A robot's harness, sleeved to 40 mm, rises in the open beside the turret and needs shielding from spatter and knocks on its outer side and its front. Take as datum the rear of two M6 threads, 33 apart in a level line, in a vertical pad on the turret's side; the other lies forward. The harness starts 51 behind the datum and 55 up, heads level forward, and curves up through a point 73 forward and 172 up. It runs about 60 inboard of the pad's face. Overhead swings the arm's hub, a disc of 200 radius about an axis 80 forward and 335 up, and it overlaps the pad's plane. So does a boss of 52 radius on its rim: with the arm right back, the boss's middle is 10 behind the datum and 179 up, and from there it swings rearward and up. Inboard, the turret's pedestal begins 184 from the pad's face. Outboard, 93 from that face, a plate on the turret hides the harness from 37 behind the datum rearward. The cover also carries an M6 screw with its nut, 127 forward and 97 up. The cover must come off with ordinary tools. 1,500 a year.

Two sides need covering, so I bend one sheet into an L: a side that screws flat to the pad and a front flange 175 ahead of the datum. It is 4 mm S235, laser-cut and bent, which needs no press tool.

The swinging hub sets the height. Its disc comes down to 335 - 200 = 135 above the datum, so the side stops at 129 and clears it by 6. The boss comes lower, to 179 - 52 = 127, so toward the rear the top edge slopes down, from 45 ahead of the datum to the rear end, 40 behind it and 80 up. It clears the boss by 19.

A steeper slope, from 90 ahead of the datum to 18 behind it and 30 up, clears the boss by more, but its edge is only 47 up at the datum and the harness's middle over 55, so more than half of the harness is bare on its outer side. The slope I chose hides the harness from the rear end as far as the level top. A side that ends 18 behind the datum also leaves a strip of 37 - 18 = 19 bare, up to where the plate begins. So from 30 up, over the turret's deck, which lies 20 up, the side runs on to 40 behind the datum and laps the plate by 3.

The front flange reaches 129 inboard of the pad's face, well short of the pedestal. Its top 32 mm lean in by 36°, over the space behind. This lip ends 9 short of the side sheet, so the two bends don't meet in a corner.

Two 6.6 mm holes take the M6 screws, and the cover comes off forward, since its side laps the plate. A third such hole, high on the side, takes the screw with the nut.

The model, in CadQuery:

```python
"""Cable cover. x runs rearward, y inboard and z up; the brief's datum, in the pad's face, is at (-245, -229, 335)."""

import math
import cadquery as cq

CLEAR = {4: 4.5, 5: 5.5, 6: 6.6, 8: 9, 10: 11, 12: 13.5, 16: 17.5, 20: 22}


def polar(radius, angle, centre=(0, 0)):
    return (centre[0] + radius * math.cos(math.radians(angle)), centre[1] + radius * math.sin(math.radians(angle)))


COVER_Y, COVER_SCREWS = -229, [(-278, 335), (-245, 335)]
COVER_THICK, COVER_FRONT, COVER_BACK, COVER_HOLE = 4, -420, -100, (-372, 432)
ROOF_KNEE, ROOF_SLOPE, ROOF_LENGTH, ROOF_GAP = 441, 36, 32, 9  # the front flange leans in at its top, and keeps clear of the side
COVER_EDGE = [(COVER_FRONT - 5, 302), (-240, 302, 2), (-240, 314, 2), (-227, 314, 2), (-227, 365, 5), (-205, 365, 10), (-205, 415, 10), (-290, 464, 10), (-400, 464, 10), (COVER_FRONT + 8, 436), (COVER_FRONT - 5, 436)]  # at the rear it runs on over the turret's deck and laps the plate

# the strip's two faces at the front; each bend's inner radius is one thickness
outer, inner = COVER_FRONT - COVER_THICK / 2, COVER_FRONT + COVER_THICK / 2
bend_x, bend_y = inner + COVER_THICK, COVER_Y + COVER_THICK

# side and front flange
cover = (
    cq.Workplane("XY", origin=(0, 0, 290))
    .moveTo(-198, COVER_Y - COVER_THICK)
    .lineTo(bend_x, COVER_Y - COVER_THICK)
    .tangentArcPoint((outer, bend_y), relative=False)
    .lineTo(outer, COVER_BACK)
    .lineTo(inner, COVER_BACK)
    .lineTo(inner, bend_y)
    .tangentArcPoint((bend_x, COVER_Y), relative=False)
    .lineTo(-198, COVER_Y)
    .close()
    .extrude(190)
)

# trimmed to the edge, seen from the side
trim = (
    cq.Workplane("XZ", origin=(0, COVER_BACK + 10, 0))
    .polyline([point[:2] for point in COVER_EDGE])
    .close()
    .extrude(COVER_BACK - COVER_Y + 20)
)
for x, z, radius in [point for point in COVER_EDGE if len(point) == 3]:
    corner = cq.selectors.NearestToPointSelector((x, (COVER_Y + COVER_BACK) / 2, z))
    trim = trim.edges(corner).fillet(radius)
cover = cover.intersect(trim)

# leaning top of the front flange
across = 180 - ROOF_SLOPE
bend = (bend_x, ROOF_KNEE - 1.5 * COVER_THICK * math.tan(math.radians(ROOF_SLOPE / 2)))
tip = polar(ROOF_LENGTH, 90 - ROOF_SLOPE, (COVER_FRONT, ROOF_KNEE))
roof = (
    cq.Workplane("XZ", origin=(0, COVER_BACK, 0))
    .moveTo(outer, ROOF_KNEE - 10)
    .lineTo(outer, bend[1])
    .tangentArcPoint(polar(2 * COVER_THICK, across, bend), relative=False)
    .lineTo(*polar(COVER_THICK / 2, across, tip))
    .lineTo(*polar(-COVER_THICK / 2, across, tip))
    .lineTo(*polar(COVER_THICK, across, bend))
    .tangentArcPoint((inner, bend[1]), relative=False)
    .lineTo(inner, ROOF_KNEE - 10)
    .close()
    .extrude(COVER_BACK - COVER_Y - ROOF_GAP)
)
cover = cover.union(roof)

# screw holes and the cable's hole
holes = (
    cq.Workplane("XZ", origin=(0, COVER_Y + 5, 0))
    .pushPoints([*COVER_SCREWS, COVER_HOLE])
    .circle(CLEAR[6] / 2)
    .extrude(10)
)

result = cover.cut(holes)
```
